- Third reduction gear in a micro servo's train of four meshes; it drives the output gear.
- Runs on a fixed steel pin, 1.0 mm across. Heights are from its lower thrust face, the 2.62 mm wide end of a pinion on the same pin.
- Driven by a pinion 5.8 mm away: 13 teeth, module 0.2, 22.5°, 3.11 mm across, from -0.15 to 2.15 mm. Ratio 44:13.
- Drives a wheel on that same parallel axis: 34 teeth, module 0.25, 25°, 8.98 mm across, from 2.15 to 6.35 mm. Ratio 34:12.
- A 9.7 mm wheel on that axis turns just below, its top at -0.15 mm.
- The housing's thrust face is at 6.45 mm.
- At stall: 58 mN·m, 38 N on the output mesh.
- Greased, indoors, in damp or dry air; 300,000 a year.

Wheel and pinion are one acetal moulding, so no joint has to pass the 58 mN·m. Acetal hardly swells in damp air, which keeps the small tooth clearances.

The wheel has 44 teeth, is 9.3 mm across and 2 mm thick, which leaves 0.15 mm to the wheel above it. The pinion has 12 teeth, is 3.6 mm across and runs up to 6.35 mm, so it covers the driven wheel's whole face and leaves 0.1 mm of end float. Its roots are fully rounded, because 38 N on teeth this small is the hardest load here.

A ring 0.8 mm deep is cored into the wheel's upper side, between 5 and 6.8 mm across, to thin the heavy section between hub and rim.

The gate sits underneath in a well 0.4 mm deep. Its scar then can't touch the wheel that turns 0.15 mm below. The bore is 1.03 mm, with a lead-in for the pin.

CAD program (build123d, mm):

```python
"""Gear 3."""

from math import acos, cos, pi, radians, sin, tan
from build123d import *

DECK = 15.2
OUTPUT_X, PIN_X, MOTOR_X = 5.8, 0, -5.75
AIR = 0.15
RUN, FLOAT = 0.03, 0.1  # play of a gear's greased bore, and end float of each stack of gears
LEAD_IN = 0.2
RECESS = 0.2  # in the deck, under gear 1
MESHES = [
    (0.16, 12, 59, 20, PIN_X - MOTOR_X),
    (0.18, 12, 52, 20, OUTPUT_X - PIN_X),
    (0.2, 13, 44, 22.5, OUTPUT_X - PIN_X),
    (0.25, 12, 34, 25, OUTPUT_X - PIN_X),
]
MESH_PLAY, ROOT_ROOM = 0.04, 0.06  # centres beyond tight mesh, which give 0.03 to 0.04 of backlash, and room under the mating tips
ROOT_FILLET = 0.6  # height of the root fillets, in modules
PINION_SHIFT, PINION_OD, WHEEL_OD = [0.4, 0.25, 0.3, 0.25], [2.35, 2.62, 3.11, 3.6], [9.82, 9.7, 9.3, 8.98]
FACE = [0.6, 0.8, 2, 4.2]  # face widths of gears 1 to 3 and the output gear
GEAR_Z = [DECK - RECESS + FLOAT + sum(FACE[:k]) + k * AIR for k in range(len(FACE))]  # their undersides
GEAR_3_GROOVE = (5, 6.8, 0.8)
WELL_R, WELL_DEPTH, WELL_D, WELL_FLOOR_D = [1.8, 2.5, 2], [0.15, 0.25, 0.4], 1.4, 1.1  # a well for the gate's scar under each of gears 1 to 3
PIN_D = 1
SOCKET_Z = GEAR_Z[3] + FACE[3] + FLOAT
UP = (Align.CENTER, Align.CENTER, Align.MIN)


def polar(radius, angle):
    return radius * cos(angle), radius * sin(angle)


def involute(angle):
    return tan(angle) - angle


def tooth_root(foot, root_r, slope):
    """Three tangent arcs across a gap on the X axis, from the feet of its flanks, which lean by slope, down to root_r."""
    bottom, corner = Vector(root_r, 0), Vector(root_r, foot.Y - (foot.X - root_r) * tan(slope))
    floor, chord, wall = (corner - bottom).length, (foot - bottom).length, (foot - corner).length
    knee = (foot * floor + corner * chord + bottom * wall) / (floor + chord + wall)  # where the arcs meet
    side = Edge.make_tangent_arc(knee, foot - bottom, foot)
    return [side.mirror(Plane.XZ), Edge.make_three_point_arc((knee.X, -knee.Y), bottom, knee), side]


def toothed(module, teeth, pressure, shift, tip_r, root_r, turn):
    """Involute outline with fully rounded roots and one tooth centred on the angle turn (degrees)."""
    pressure, pitch = radians(pressure), 2 * pi / teeth
    base_r = module * teeth / 2 * cos(pressure)
    base_half = (pi / 2 + 2 * shift * tan(pressure)) / teeth + involute(pressure)
    foot_r = max(root_r + ROOT_FILLET * module, base_r)
    radii = [foot_r + (tip_r - foot_r) * (k / 4) ** 1.5 for k in range(5)]
    half = [base_half - involute(acos(base_r / r)) for r in radii]
    rising, falling = ([Vector(polar(r, side * h)) for r, h in zip(radii, half)] for side in (-1, 1))
    gap = pitch / 2 - half[0]
    root = tooth_root(Vector(polar(foot_r, gap)), root_r, acos(base_r / foot_r) + gap)
    tooth = [Edge.make_spline(rising), Edge.make_three_point_arc(rising[-1], (tip_r, 0), falling[-1]), Edge.make_spline(falling[::-1]),
             *(edge.rotate(Axis.Z, 180 / teeth) for edge in root)]
    return Face(Wire([edge.rotate(Axis.Z, turn + k * 360 / teeth) for k in range(teeth) for edge in tooth]))


def pinion_outline(mesh, toward):
    """The small gear of a mesh, with a tooth toward its wheel."""
    module, teeth, _, pressure, centres = MESHES[mesh]
    root_r = centres - WHEEL_OD[mesh] / 2 - ROOT_ROOM
    return toothed(module, teeth, pressure, PINION_SHIFT[mesh], PINION_OD[mesh] / 2, root_r, toward)


def wheel_outline(mesh, toward):
    """The large gear of a mesh, with a gap toward its pinion; its shift takes up the centres less their play."""
    module, small, teeth, pressure, centres = MESHES[mesh]
    angle = radians(pressure)
    working = acos(module * (small + teeth) / 2 * cos(angle) / (centres - MESH_PLAY))
    shift = (involute(working) - involute(angle)) * (small + teeth) / (2 * tan(angle)) - PINION_SHIFT[mesh]
    root_r = centres - PINION_OD[mesh] / 2 - ROOT_ROOM
    return toothed(module, teeth, pressure, shift, WHEEL_OD[mesh] / 2, root_r, toward + 180 / teeth)


def groove(inside, outside, depth):
    """A cored ring with a rounded floor, rising from z = 0."""
    with BuildPart(mode=Mode.PRIVATE) as ring:
        Cylinder(outside / 2, depth, align=UP)
        Hole(inside / 2)
        fillet(ring.edges().group_by(Axis.Z)[-1], (outside - inside) / 5)
    return ring.part


stage = 2
wheel_toward = 0
pinion_toward = 0
top = SOCKET_Z - FLOAT
shaft_d = PIN_D
cored = GEAR_3_GROOVE

height = top - GEAR_Z[stage]
with BuildPart() as gear:
    extrude(wheel_outline(stage, wheel_toward), FACE[stage])
    extrude(pinion_outline(stage + 1, pinion_toward), height)
    if cored:
        with Locations(Location((0, 0, FACE[stage]), (180, 0, 0))):
            add(groove(*cored), mode=Mode.SUBTRACT)
    Cylinder((shaft_d + RUN) / 2, height, align=UP, mode=Mode.SUBTRACT)
    Cone(shaft_d / 2 + LEAD_IN, shaft_d / 2, LEAD_IN, align=UP, mode=Mode.SUBTRACT)
    with Locations((WELL_R[stage], 0)):
        Cone(WELL_D / 2, WELL_FLOOR_D / 2, WELL_DEPTH[stage], align=UP, mode=Mode.SUBTRACT)

result = gear.part
```
